The base carries a robot on its pedestal and holds the fixed side of the turning joint. Datum: centre of the underside, x forward, z up.
- Below: a flat plate with eight M16 bolts on a 524 mm circle, in pairs 15° apart on the diagonals, and 12 mm pins at y ±270.
- Above: a reducer's output disc, 220 across, seated at z 239 and screwed from below by nine M16 on a 160 circle. A 60 mm cable tube passes through the middle; four M4 on a 70 circle hold its flange under the deck.
- A stop dog, 44 wide, circles at radius 192, z 221 to 246, and rests at −y. Buffers 45 across and 55 long, with M10 studs, must catch it 152° either way, with 55 kN.
- Rear: a connector plate at x −254, centred at z 119, with four M6 on a 136 square.
- Under the deck: two M8 threads at y ±55 for a cable holder.
- The reducer's grease drains at x −60.
- An 8 mm setting pin comes down from the turning side at x 0, y 192, and enters the base when the joint stands at its zero.
- 100 a year.

A hollow shape with a box, a deck and a stop lug suits one sand casting in ductile iron, with a single core. It is a cone with walls of about 8 mm, spreading from the deck to a foot 570 mm across and 24 mm thick. Four scallops in the cone give a wrench room at the bolt pairs.

The deck is 25 mm thick under the reducer's disc, which sits in a 4 mm recess that centres it. At +y a lug carries both buffers, and a hollow pier takes it down into the cone. The stop's 55 kN at 192 mm is 10.6 kN m, or 40 kN at the bolt circle. Eight M16 tightened to 280 N m clamp with about 87 kN each, so friction alone holds about 105 kN.

A box at the rear gives the connector plate a flat face. Drilled ways lead the grease through the deck to a plug above that box.

CAD program (CadQuery, mm):

```python
"""Base."""

import math
import cadquery as cq

TURRET_Z = 310                      # the turret's underside, over the foot
STOCK, DRAFT, LEAD = 3, 1.5, 0.5    # machining stock, draft, lead-in chamfer
MILLED = 0.05                       # on seats too wide for the boring head: the middle of H9, so none comes out tight
PITCH = {3: 0.5, 4: 0.7, 5: 0.8, 6: 1, 8: 1.25, 10: 1.5, 12: 1.75, 16: 2}
TAP_DRILL = {3: 2.5, 4: 3.3, 5: 4.2, 6: 5, 8: 6.8, 10: 8.5, 12: 10.2, 16: 14}
CLEAR = {3: 3.4, 4: 4.5, 5: 5.5, 6: 6.6, 8: 9, 10: 11, 12: 13.5, 16: 17.5}
DRILL_POINT = 140


def polar(r, angle):
    return r * math.cos(math.radians(angle)), r * math.sin(math.radians(angle))


def circle_of(count, d, first=0):
    return [polar(d / 2, first + 360 * k / count) for k in range(count)]


def groups_of(count, d, step, middles):
    return [polar(d / 2, m + step * (k - (count - 1) / 2)) for m in middles for k in range(count)]


def turned(points, x=0, y=0):
    """Revolves (radius, height) corners about a vertical axis; a third number rounds that corner."""
    profile = cq.Sketch().polygon([p[:2] for p in (*points, points[0])])
    for px, py, r in (p for p in points if len(p) == 3):
        profile = profile.reset().vertices(cq.selectors.NearestToPointSelector((px, py, 0))).fillet(r)
    return cq.Workplane("XZ").placeSketch(profile.reset()).revolve(360, (0, 0, 0), (0, 1, 0)).translate((x, y, 0))


def block(w, h, r, height, at, plane="XY", angle=0):
    """A rectangle with round corners, extruded from a point; it narrows by the angle."""
    outline = cq.Sketch().rect(w, h).vertices().fillet(r).reset()
    return cq.Workplane(plane, origin=at).placeSketch(outline).extrude(height, taper=angle)


def blind(d, depth, drill_d, drilled_depth, above=0.01):
    """A blind hole under the XY plane, with its drill point."""
    r, core = d / 2, drill_d / 2
    step = [(core, -depth), (r, -depth)] if core < r else []
    tip = drilled_depth + core / math.tan(math.radians(DRILL_POINT / 2))
    return turned([(0, -tip), (core, -drilled_depth), *step, (r, above), (0, above)])


def drilled(d, depth):
    return blind(d, depth, d, depth)


def tapped(m, depth):
    return blind(m, depth, TAP_DRILL[m], depth + 2 * PITCH[m])


def reamed(d, depth, above=0.01):
    return blind(d, depth, d - 0.2, depth + 1, above)


def placed(tool, plane, points=((0, 0),)):
    """Copies of a hole under the plane."""
    copies = [tool.val().moved(plane.location * cq.Location((x, y, 0))) for x, y in points]
    return cq.Workplane(obj=cq.Compound.makeCompound(copies))


J1_REDUCER_BACK, J1_REDUCER_OUTPUT = 71, 220
J1_OUTPUT = circle_of(9, 160)
BUFFER_H = 55
BUFFER_STUD = 12
OVERRUN = 2                                                                              # each stop lies just past the controller's range

FOOT_D, FOOT_T, CONE_D, DECK_D, DECK_Z, DECK_UNDER, BASE_WALL = 570, 24, 512, 252, 243, 214, 8
SCALLOP_R, SCALLOP_AT, FOOT_CIRCLE = 85, 258, 524
BOX_X, BOX_W, BOX_H, BOX_WINDOW, WINDOW_R, BOX_MID = -254, 180, 203, (146, 120), 16, 119
J1_SEAT = TURRET_Z - J1_REDUCER_BACK
J1_TUBE_D, J1_TUBE_CIRCLE = 60, 70
HOLDER_POINTS, HOLDER_STUD = circle_of(2, 110, 90), 12                                   # two pillars beside the J1 tube carry the harness holder
FOOT_POINTS = groups_of(2, FOOT_CIRCLE, 15, (45, 135, 225, 315))
FOOT_PINS = circle_of(2, 540, 90)
DOWEL_D = 12
FOOT_ROOM, J1_SPAN = 484, 150                                                            # the foot's inside
J1_NOSE = (44, 214)
J1_BUFFER_R, J1_BUFFER_Z, LUG_ANGLE = 192, 229, 180 - J1_SPAN - OVERRUN                  # the two buffers stand on a lug on the far side
PIER_W, PIER_R, PIER_TOP, PIER_WALL = 84, 230, 203, 9                                    # the hollow pier under that lug
LUG_SETBACK = J1_NOSE[0] / 2 + BUFFER_H
DRAIN_R, DRAIN_X, DRAIN_Z, DRAIN_D = 60, -141, 226, TAP_DRILL[10]                        # J1's spent grease leaves through the carrier and the deck, over the box
SCALLOPS = circle_of(4, 2 * SCALLOP_AT, 45)


def base_body():
    cone = turned([(0, FOOT_T - 10), (CONE_D / 2 + 6, FOOT_T - 10), (DECK_D / 2 - 2, DECK_Z + STOCK), (0, DECK_Z + STOCK)])
    for x, y in SCALLOPS:
        cone = cone.cut(turned([(0, 0), (SCALLOP_R - 1, 0), (SCALLOP_R + 10, DECK_Z), (0, DECK_Z)], x, y))
    cone = cone.edges("%BSPLINE").fillet(6)
    cone = cone.union(turned([(0, -STOCK), (FOOT_D / 2, -STOCK), (FOOT_D / 2 - 1, FOOT_T, 4), (0, FOOT_T)]))
    # the seam between the cone and the foot
    reach = CONE_D / 2 + 9
    cone = cone.edges(cq.selectors.BoxSelector((-reach, -reach, FOOT_T - 1), (reach, reach, FOOT_T + 1), boundingbox=True)).fillet(5)

    box = (
        block(200, BOX_W + 6, 14, BOX_H + STOCK, (BOX_X - 9 + 100, 0, -STOCK), angle=1)
        .faces(">Z").edges().fillet(10)
        .union(block(84, 90, 10, 7, (BOX_X + 52, 0, BOX_H - 2), angle=5))
        .union(turned([(0, BOX_H), (29, BOX_H), (28, BOX_H + 16, 5), (0, BOX_H + 16)], BOX_X + 44))
        .union(block(30, 28, 4, DRAIN_Z + 14 - BOX_H - 2, (DRAIN_X + 15, 0, BOX_H + 2), angle=DRAFT))
    )

    root = LUG_SETBACK - (J1_BUFFER_Z - PIER_TOP + 4) * math.tan(math.radians(DRAFT))
    c, s = polar(1, LUG_ANGLE)
    half = [(y * s - root * c, y * c + root * s) for y in (J1_BUFFER_R - 26, J1_BUFFER_R + 25)]
    lug = (
        block(PIER_W + 6, 120, 12, PIER_TOP - 50, (0, PIER_R + 3 - 60, 50), angle=1)
        .faces(">Z").edges().fillet(3)
        .union(
            cq.Workplane(origin=(0, 0, PIER_TOP - 4))
            .polyline(half + [(-x, y) for x, y in reversed(half)]).close()
            .extrude(DECK_Z + STOCK - PIER_TOP + 4, taper=DRAFT)
        )
    )
    return cone.union(box).union(lug)


def base_core():
    room = FOOT_ROOM / 2
    core = turned([(0, -50), (room - 3, -50), (room, -STOCK), (room - 1, 33, 20), (DECK_D / 2 + 9, DECK_UNDER - STOCK, 12),
                   (26, DECK_UNDER - STOCK), (26, DECK_Z + 12), (24, DECK_Z + 40), (0, DECK_Z + 40)])
    for x, y in SCALLOPS:
        core = core.cut(turned([(0, -60), (SCALLOP_R + BASE_WALL + 2, -60), (SCALLOP_R + BASE_WALL - 1, -STOCK),
                                (SCALLOP_R + BASE_WALL + 10, DECK_Z), (0, DECK_Z)], x, y))
    return (
        core
        .union(turned([(0, -50), (room - 3, -50), (room, -STOCK), (room - 1, 4, 4), (0, 4)]))
        .union(block(PIER_W + 6 - 2 * PIER_WALL, 120, 8, PIER_TOP - 18 - 50, (0, PIER_R + 3 - PIER_WALL - 60, 50), angle=1))
        .cut(block(PIER_W + 20, 60, 8, DECK_UNDER - PIER_TOP + 18, (0, 138, PIER_TOP - 18)))
        .union(block(BOX_W - 24, BOX_H - 12 - FOOT_T, 10, 140 - 18, (BOX_X + 18, 0, (BOX_H - 12 + FOOT_T) / 2), "YZ"))
        .union(block(*BOX_WINDOW, WINDOW_R, 30, (BOX_X - 10, 0, BOX_MID), "YZ"))
    )


base = base_body().cut(base_core())

# the foot's underside and the box's face
base = base.cut(cq.Workplane(origin=(0, 0, -STOCK - 1)).circle(FOOT_D / 2 + 10).extrude(STOCK + 1))
base = base.cut(cq.Workplane(origin=(BOX_X - 5, 0, BOX_MID + 10)).box(10, BOX_W + 20, 176))

# the deck's two faces, the reducer's seat and the tube's bore
tube_r, seat_r = J1_TUBE_D / 2, (J1_REDUCER_OUTPUT + MILLED) / 2
base = base.cut(turned([
    (0, DECK_UNDER - STOCK - 1), (96, DECK_UNDER - STOCK - 1), (96, DECK_UNDER),
    (tube_r + 1, DECK_UNDER), (tube_r, DECK_UNDER + 1),                                  # leads the tube's O-ring in
    (tube_r, J1_SEAT - LEAD), (tube_r + LEAD, J1_SEAT),
    (seat_r, J1_SEAT), (seat_r, DECK_Z - LEAD), (seat_r + LEAD, DECK_Z),
    (DECK_D / 2 + 8, DECK_Z), (DECK_D / 2 + 8, DECK_Z + STOCK + 1), (0, DECK_Z + STOCK + 1),
]))

base = base.copyWorkplane(cq.Workplane(origin=(0, 0, J1_SEAT))).pushPoints(J1_OUTPUT).hole(CLEAR[16])
base = base.copyWorkplane(cq.Workplane(origin=(0, 0, FOOT_T))).pushPoints(FOOT_POINTS).cboreHole(CLEAR[16], 32, 3)

foot_under = cq.Plane((0, 0, 0), (1, 0, 0), (0, 0, -1))
deck_under = cq.Plane((0, 0, DECK_UNDER), (1, 0, 0), (0, 0, -1))
base = (
    base
    .cut(placed(reamed(DOWEL_D, 14), foot_under, FOOT_PINS))
    .cut(placed(tapped(4, 10), deck_under, circle_of(4, J1_TUBE_CIRCLE, 45)))
    .cut(placed(tapped(8, HOLDER_STUD + 2), deck_under, HOLDER_POINTS))
    .cut(cq.Workplane("YZ", origin=(BOX_X, 0, BOX_MID)).rarray(136, 136, 2, 2).circle(6 / 2).extrude(18))
)

# a setting pin of 8 mm slides through one link into the next when their axis stands at its zero
base = base.cut(reamed(8, 12, above=1).translate((0, J1_BUFFER_R, DECK_Z + STOCK)))

# the buffers' threads, square to the lug's drafted sides
c, s = polar(1, DRAFT)
for way in (1, -1):
    seat = cq.Plane((-way * LUG_SETBACK, J1_BUFFER_R, J1_BUFFER_Z), (0, 1, 0), (way * c, 0, s))
    thread = placed(tapped(10, BUFFER_STUD + 2.5), seat)
    base = base.cut(thread.rotate((0, 0, 0), (0, 0, 1), -way * LUG_ANGLE))

# the grease drain and its port
drain_port = cq.Plane((DRAIN_X + 0.5, 0, DRAIN_Z), (0, 1, 0), (-1, 0, 0))
base = (
    base
    .cut(drilled(DRAIN_D, J1_SEAT - DRAIN_Z).translate((-DRAIN_R, 0, J1_SEAT)))
    .cut(placed(drilled(DRAIN_D, 7 - DRAIN_X - DRAIN_R), drain_port))
    .cut(cq.Workplane("YZ", origin=(DRAIN_X - 0.5, 0, DRAIN_Z)).circle(10 / 2).extrude(13 + 1))
)

result = base
```
